This insulating body presents two IEC 60320 C13 outlets, 24 mm apart one above the other, at the face of an indoor rack power strip, and 200,000 are needed a year. It goes from the front into a 32.3 × 48.9 mm window in coated steel 1.3 mm thick, and must stay there when a plug is pulled with 50 N. From behind it takes six sprung contacts, each 4.8 mm wide and 6.8 long with a stiff foot 7 mm high and 16.4 mm high without its tail, standing 20 mm behind the sheet's front; blades are 2 × 4 mm, at 7 mm either side of each outlet's middle and 2 mm up, the earth central and 2 mm down. A loose plate 3 mm thick closes the rear and must be held on; the contacts carry 10 A at 230 V.

The mating face is the standard's, a 23 × 15.8 mm boss; the moat round it is 20 mm deep. The rest is one injection moulding in flame-retardant PA6-GF30 with 0.5° of draft.

A 34 × 51 mm flange, 2 mm thick, stops on the sheet. Two prongs, 8 mm wide and rooted 16 mm back, catch behind it from 1.5 mm on. Their barbs must give 0.65 mm on the way in; over 14 mm of a 1.2 mm wall that strains the nylon by about 0.6%.

Each contact has its own chamber. A pocket 7.1 mm high has a roof that stops the contact's foot, so a pulled blade can't draw it out. Extra cores keep the boss's walls even.

Four hooks run on from the moats' sides and catch 3.2 mm behind the rear face, 0.2 mm more than the plate, so the barbs always drop in. Low ribs between the poles lengthen the creepage path.

CAD program (FreeCAD, mm):

```python
"""Twin outlet."""

from math import degrees, radians, tan

import FreeCAD as App
import Part
from FreeCAD import Vector

DRAFT = 0.5
FACE, FLOOR, SEAT, CEILING = 2, -18, -20, -1.2  # levels from the sheet's front; the moats are 20 deep
GANGS = ((0, 12), (0, -12))
TWIN_FLANGE = (34, 51, 1)
C13_BOSS = (23, 15.8, 4.7, 2)  # IEC 60320 C13: width, height, chamfer, radius
C13_MOAT, C13_CUP = (29.6, 22.2, 6.3, 4), (32, 24.6, 7, 5.2)
C13_BLADE, C13_PINS = 4, ((-7, 2, 0), (0, -2, 180), (7, 2, 180))  # line, earth, neutral: x, y, turn of the contact
BLADE_T = 2
PRONG, PRONG_SLIT, PRONG_ROOT, BARB = 8, 1.2, -16, 0.8
CATCH, CATCH_RAMP = -1.5, 0.2  # the ramp still gets behind a thick sheet with a heavy coat
C13_CORES = ((-7, -1.6, 3, 4.8), (0, 2.9, 3, 6.6), (7, -1.6, 3, 4.8))  # x, y, width, height
BACK_T = 3
HOOK, HOOK_SLIT, HOOK_ROOT, HOOK_BARB = 6, 1.4, -10, 0.7  # two to an outlet, which hold its back
HOOK_PLAY = 0.2  # behind the back, so that the square barbs always drop in
HOOK_CATCH, HOOK_TIP = SEAT - BACK_T - HOOK_PLAY, SEAT - BACK_T - 2.5
TWIN_HOOKS = [(x, y + 1.5) for x, y in GANGS]
RIBS, RIB, RIB_HIGH = [(x, y) for x in (-3.5, 3.5) for _, y in GANGS], (1, 10), 1.2  # between a twin's poles, for creepage
STRIP = 0.61
STRIP_R = 1.22
C13_LEAF, C13_FOLD, C13_REACH, C13_ROOM = 5, 7, 2.5, 5.3  # leaf and room are widths, the last that of the chamber


def drafted(outline, start, end):
    """A moulded prism that narrows from z = start to z = end."""
    inset = abs(end - start) * tan(radians(DRAFT))
    rise = Vector(0, 0, end - start)
    up = Vector(0, 0, 1)
    corners = [Vector(x, y, start) for x, y, _ in outline]
    faces, joints, arcs = [], [], []

    for i, corner in enumerate(corners):
        radius = outline[i][2]
        u = (corner - corners[i - 1]).normalize()
        v = (corners[(i + 1) % len(corners)] - corner).normalize()
        n, m = up.cross(u), up.cross(v)  # both point into the outline
        diagonal = (n + m) * (1 / (1 + n.dot(m)))
        bend = u.cross(v)
        if radius == 0 and bend.z > 0:
            edge = (corner, corner + diagonal * inset + rise)
            joints.append((edge, edge))
            arcs.append(([], []))
            continue
        # a rounded corner, or an inner one, which the draft rounds
        centre = corner + diagonal * radius
        first, last = [(centre - k * radius, centre - k * (radius - inset) + rise) for k in (n, m)]
        joints.append((first, last))
        faces.append(Part.makeLine(*first).revolve(centre, bend, degrees(u.getAngle(v))))
        middle = (n + m).normalize()
        low = []
        if radius:
            low = [Part.Arc(first[0], centre - middle * radius, last[0]).toShape()]
        high = [Part.Arc(first[1], centre - middle * (radius - inset) + rise, last[1]).toShape()]
        arcs.append((low, high))

    bottom, top = [], []
    for i, (low, high) in enumerate(arcs):
        (a, d), (b, c) = joints[i - 1][1], joints[i][0]
        faces.append(Part.Face(Part.makePolygon([a, b, c, d, a])))
        bottom += [Part.makeLine(a, b)] + low
        top += [Part.makeLine(d, c)] + high

    faces += [Part.Face(Part.Wire(rim)) for rim in (bottom, top)]
    return Part.Solid(Part.Shell(faces))


def straight(points, way):
    """A prism without draft on a closed outline."""
    return Part.Face(Part.makePolygon(points + points[:1])).extrude(way)


def placed(shape, points):
    """A copy of the shape at each point."""
    return [shape.translated(Vector(x, y, 0)) for x, y in points]


def rounded(width, height, radius=0):
    """A rectangle, as corners with their radii."""
    x, y = width / 2, height / 2
    return [(-x, -y, radius), (x, -y, radius), (x, y, radius), (-x, y, radius)]


def keyed(width, height, cut, radius):
    """The C13 outline: a rectangle with two corners cut off."""
    x, y = width / 2, height / 2
    return [
        (-x + cut, -y, radius / 2),
        (x - cut, -y, radius / 2),
        (x, -y + cut, radius / 2),
        (x, y, radius),
        (-x, y, radius),
        (-x, -y + cut, radius / 2),
    ]


def chambers(pins, cores):
    """The hollows behind a boss: one for each contact, with a pocket whose roof stops the web of its foot, and cores that keep the walls even."""
    web = C13_LEAF / 2 + STRIP_R + STRIP
    pocket = drafted(rounded(C13_ROOM, web + C13_REACH + 0.7), SEAT, SEAT + C13_FOLD + 0.1)
    pocket = pocket.translated(Vector(0, (web - C13_REACH) / 2, 0))
    hollows = []
    for (x, y, turn), (_, core_y, width, height) in zip(pins, cores):
        side = 1 if core_y < y else -1
        a, b, w = side * C13_ROOM / 2, side * (C13_LEAF + 0.7) / 2, side * width / 2
        tip = core_y - side * height / 2
        room = [
            (x - a, y + b, 0), (x - a, y - b, 0), (x - w, y - b, 0), (x - w, tip, 0),
            (x + w, tip, 0), (x + w, y - b, 0), (x + a, y - b, 0), (x + a, y + b, 0),
        ]
        foot = pocket.rotated(Vector(0, 0, 0), Vector(0, 0, 1), turn).translated(Vector(x, y, 0))
        hollows.append(drafted(room, SEAT, CEILING).fuse(foot))
    return Part.Compound(hollows)


def blade_slots(pins, blade):
    """The openings in a boss's face, each with a lead-in."""
    width, height, depth = BLADE_T + 0.3, blade + 0.4, FACE - CEILING
    flare = 2 * depth * tan(radians(5))
    wires = []
    for z, grow in ((CEILING, 0), (FACE, flare)):
        points = [Vector(x, y, z) for x, y, _ in rounded(width + grow, height + grow)]
        wires.append(Part.makePolygon(points + points[:1]))
    slot = Part.makeLoft(wires, True, True)
    return Part.Compound(placed(slot, [(x, y) for x, y, _ in pins]))


def hook_face(moat, z):
    """How far a moat's side, and the hook that carries it on, lies from the middle at that level."""
    return moat[0] / 2 - (FACE - z) * tan(radians(DRAFT))


def hooks(body, cup, moat, places):
    """At each place, both sides of a cup run on as hooks: a slit each side frees them, and a window in the floor lets the mould form their barbs."""
    pitch = HOOK + HOOK_SLIT
    outer = lambda z: Vector(cup[0] / 2 + z * tan(radians(DRAFT)), -pitch / 2, z)
    inner = lambda z, step=0: Vector(hook_face(moat, z) - step, -pitch / 2, z)
    arm = [outer(SEAT), outer(HOOK_TIP), inner(HOOK_TIP, -0.4), inner(HOOK_CATCH - 0.5, HOOK_BARB), inner(HOOK_CATCH, HOOK_BARB), inner(HOOK_CATCH), inner(SEAT)]
    window = [inner(SEAT), inner(SEAT, 2 * HOOK_BARB), inner(FLOOR, 2 * HOOK_BARB), inner(FLOOR)]
    slit = drafted(rounded(4, HOOK_SLIT), HOOK_TIP, HOOK_ROOT)
    pairs = []
    for outline in (arm, window):
        one = straight(outline, Vector(0, pitch, 0))
        pairs.append(Part.Compound([one, one.mirror(Vector(0, 0, 0), Vector(1, 0, 0))]))
    arms, windows = pairs
    for x, y in places:
        corners = [(x + i * moat[0] / 2, y + j * pitch / 2) for i in (-1, 1) for j in (-1, 1)]
        body = body.fuse(placed(arms, [(x, y)])).cut(placed(windows, [(x, y)])).cut(placed(slit, corners))
    return body


wall = GANGS[0][1] + C13_CUP[1] / 2
body = drafted(rounded(*TWIN_FLANGE), 0, FACE)
body = body.fuse(placed(drafted(keyed(*C13_CUP), 0, SEAT), GANGS))

barb = straight(
    [
        Vector(-PRONG / 2, y, z)
        for y, z in [(wall - 0.6, CATCH), (wall - 0.6, -8), (wall + BARB, CATCH - 0.8), (wall + BARB, CATCH - CATCH_RAMP), (wall, CATCH)]
    ],
    Vector(PRONG, 0, 0),
)
body = body.fuse([barb, barb.mirror(Vector(0, 0, 0), Vector(0, 1, 0))])

near, far = PRONG / 2, PRONG / 2 + PRONG_SLIT
for way in (1, -1):  # a slit round each prong
    slit = straight(
        [
            Vector(x, way * wall - 2, z)
            for x, z in [
                (-far, 0), (-far, PRONG_ROOT), (-near, PRONG_ROOT), (-near, CATCH),
                (near, CATCH), (near, PRONG_ROOT), (far, PRONG_ROOT), (far, 0),
            ]
        ],
        Vector(0, 4, 0),
    )
    body = body.cut(slit)

body = body.cut(placed(drafted(keyed(*C13_MOAT), FACE, FLOOR), GANGS))
body = body.fuse(placed(drafted(keyed(*C13_BOSS), FLOOR, FACE), GANGS))
body = body.cut(placed(chambers(C13_PINS, C13_CORES), GANGS))
body = body.cut(placed(blade_slots(C13_PINS, C13_BLADE), GANGS))
body = body.fuse(placed(drafted(rounded(*RIB), SEAT, SEAT - RIB_HIGH), RIBS))
body = hooks(body, C13_CUP, C13_MOAT, TWIN_HOOKS)

result = body.removeSplitter()
Part.show(result)
```
